Inside each outer wing panel of a drone, this rib supports both skins, holds one edge of a servo's mounting plate glued to its outboard side, and carries a small flush cover through whose opening the servo's lead is drawn. Measured aft from the spar line and up from the chord plane, it fits between a spar plate at 9.5 mm and a web at 91 mm; the skins' inner faces lie at +16.2 and -5.4 mm in front, and +10.5 and -2.7 mm behind. The cover is 54 x 10 mm and 2.2 mm thick at its ends, centred at 37 mm in a 1 mm skin, with two 2.2 mm tapping screws at 16 and 58 mm that reach 9.6 mm below the wing's surface. The servo's plate is 3 mm thick; its edge runs along the rib from 24 to 74 mm, about 4 to 7 mm up, and its far edge is glued to the next rib, with the servo's lugs halfway between. The servo's rod pulls up to 55 N, fore and aft, 16 mm below the plate's middle. Build rate: 300 a year.

Two screws driven down into the rib's edge rule out thin plywood. I sinter the rib in PA12, which holds tapping screws and gets its curved edges, recess and passages in one build without tooling.

It is 16 mm wide. The cover's recess takes 10.6 mm of that, leaving 2.7 mm of full-height rib on each side for the skin's glue. The recess has a flat floor, like the cover, under the wing's curved face: it goes about 1.2 mm deeper than the skin at its ends and 2.1 mm in the middle, so the cover sits flush.

Under the cover a 24 x 6 mm slot leads down into a 30 x 14 mm opening through the rib, and the lead can be hooked out there. The pilot holes are 1.8 mm, stand clear of that opening at both ends, and run 11 mm below the wing's surface, 1.4 mm past the screw tips.

The opening costs the servo's plate most of its glue: of the 50 mm edge only the 20 mm behind the opening meets the rib. With that edge alone, half the rod's twist, 55 N x 16 mm / 2 = 440 N mm, puts about 2.2 MPa of shear on the ends of that 20 x 3 mm patch, and the pull itself 0.9 MPa, together some 2.4 MPa. That is too much for epoxy on PA12 under a load that keeps reversing, so rib and plate are sanded there and the plate gets a 3 mm fillet of epoxy above and below. This widens the patch to 9 mm: the twist then puts about 0.7 MPa on its ends and the pull 0.3 MPa, together under 1 MPa.

The gap between spar plate and web is 81.6 mm long, and sintering can leave the rib about 0.3 mm longer than drawn. One drawn to fill the whole gap might not go in, so I end the rib 0.3 mm short of the web, which makes it 81.3 mm long; glue fills what is left.

The part in FreeCAD (millimetres):

```python
"""Strip rib."""

import math
import FreeCAD as App
import Part
from FreeCAD import Vector

LOWER, UPPER = -1, 1
PLAY = 0.3  # across a seat that is sintered or cut by laser
BOND = 0.08  # glue line
TIP_LONG = 1105
CHORD, NOSE_X, TIP_CHORD = 238, -82, 222
TRAIL_X = NOSE_X + CHORD
HINGE_AT = 0.73  # of the chord
AILERON_X = TRAIL_X - (1 - HINGE_AT) * TIP_CHORD
AILERON_END, TIP_RAKE = 985, 15
WING_FOIL = {UPPER: (0.19, 0.27, 0.2), LOWER: (0.1, 0.07, 0.06)}  # class-shape weights, 12% thick
EDGE = 0.6  # half the trailing edge
WING_SKIN = 1.0
SPAR_T = 2  # plate spars of the tips and the tail
SOCKET_W = 15
STRIP_X, STRIP_Y, STRIP, STRIP_SCREWS, HARD_RIB = 37, 300, (54, 10, 2.2), (16, 58), 16
STRIP_SLOT = (24, 6)  # under the strip cover, down to the servo's lead
SERVO_AHEAD = 55


def block(x, y, z):
    return Part.makeBox(x[1] - x[0], y[1] - y[0], z[1] - z[0], Vector(x[0], y[0], z[0]))


def about(middle, size):
    return middle - size / 2, middle + size / 2


def rounded_chord(chord, y, length, powers):
    return chord * (1 - (abs(y) / (length + 1)) ** powers[0]) ** powers[1]


def hinged_station(hinge, chord, depth):
    """Leading edge, trailing edge, and the chord that sets the thickness."""
    return hinge - HINGE_AT * chord, hinge + (1 - HINGE_AT) * chord, depth


def tip_station(y):
    chord, last = (rounded_chord(TIP_CHORD, v, TIP_LONG, (1.8, 0.48)) for v in (y, AILERON_END))
    return hinged_station(AILERON_X + TIP_RAKE * (y / TIP_LONG) ** 30, chord, CHORD + (last - CHORD) * y / AILERON_END if y < AILERON_END else chord)


def foil_point(y, face, s, inset=0):
    """x, z on the upper or lower face at a fraction s of the chord, inset along its normal."""
    nose, tail, depth = tip_station(y)
    a, b, c = WING_FOIL[face]
    high = lambda u: depth * math.sqrt(u) * (1 - u) * (a * (1 - u) ** 2 + 2 * b * u * (1 - u) + c * u * u) + EDGE * u
    before, after = max(s - 0.012, 0), s + 0.012
    slope = math.atan2(high(after) - high(before), (after - before) * (tail - nose))
    return nose + s * (tail - nose) + inset * math.sin(slope), face * (high(s) - inset * math.cos(slope))


def level(y, face, x, inset=0):
    """Height of that face, or of a surface inset from it, at x."""
    low, high = 0, 1
    for _ in range(30):
        s = (low + high) / 2
        low, high = (s, high) if foil_point(y, face, s, inset)[0] < x else (low, s)
    return foil_point(y, face, s, inset)[1]


def spline(points):
    curve = Part.BSplineCurve()
    curve.interpolate(points)
    return curve.toShape()


def line(start, end):
    return Part.LineSegment(start, end).toShape()


def across(profile, half):
    """A profile in the XZ plane, extruded by half to each side."""
    return profile.translated(Vector(0, -half, 0)).extrude(Vector(0, 2 * half, 0))


def foil_outline(y, inset, x0, x1):
    """The section at y, drawn in the XZ plane between two x."""
    xs = [x0 + (x1 - x0) * (k / 12) ** 1.7 for k in range(13)]
    upper, lower = ([Vector(x, 0, level(y, face, x, inset)) for x in xs] for face in (UPPER, LOWER))
    return Part.Face(Part.Wire([spline(upper), line(upper[-1], lower[-1]), spline(lower), line(lower[0], upper[0])]))


def slot_outline(x, length, low, high):
    """A slot with round ends, centred at x."""
    middle, r = (low + high) / 2, (high - low) / 2
    x0, x1 = about(x, length)
    a, b = Vector(x0 + r, 0, high), Vector(x1 - r, 0, high)
    c, d = Vector(x1 - r, 0, low), Vector(x0 + r, 0, low)
    return Part.Face(Part.Wire([
        line(a, b),
        Part.Arc(b, Vector(x1, 0, middle), c).toShape(),
        line(c, d),
        Part.Arc(d, Vector(x0, 0, middle), a).toShape(),
    ]))


def strip_section(play, over):
    """The strip cover seen along the span: a flat floor, and the wing's face, raised by over."""
    top = [(x, level(STRIP_Y, UPPER, x)) for x in (STRIP_X + (STRIP[0] + play) * (k / 6 - 0.5) for k in range(7))]
    face = [Vector(x, 0, z + over) for x, z in top]
    floor = [Vector(x, 0, z - STRIP[2]) for x, z in (top[0], top[-1])]
    return Part.Face(Part.Wire([spline(face), line(face[-1], floor[1]), line(floor[1], floor[0]), line(floor[0], face[0])]))


y = STRIP_Y
screws = STRIP_SCREWS
pilot = 1.8
spar_back = SOCKET_W / 2 + SPAR_T
web = AILERON_X - 5

outline = foil_outline(y + HARD_RIB / 2, WING_SKIN + BOND / 2, spar_back, web)
recess = strip_section(4 * PLAY, 1)

hard = outline.extrude(Vector(0, -HARD_RIB / 2, 0)).fuse(outline.extrude(Vector(0, HARD_RIB / 2, 0))).removeSplitter()  # aft of the opening its outboard face is sanded, for the servo plate's glue and fillets

x, length = AILERON_X - SERVO_AHEAD - 2, 30
low, high = (level(y, face, x + 10, WING_SKIN + 2.8) for face in (LOWER, UPPER))
hard = hard.cut(across(slot_outline(x, length, low, high), HARD_RIB))

hard = hard.cut(block((web - PLAY, web + 1), about(0, 2 * HARD_RIB), (-20, 30)))  # play ahead of the rear web
for x in screws:
    hard = hard.cut(Part.makeCylinder(pilot / 2, 15, Vector(x, 0, level(y, UPPER, x) - 11)))
hard = hard.cut(across(recess, STRIP[1] / 2 + PLAY))
hard = hard.cut(block(about(STRIP_X, STRIP_SLOT[0]), about(0, STRIP_SLOT[1]), (8, 30)))

result = hard
Part.show(result)
```
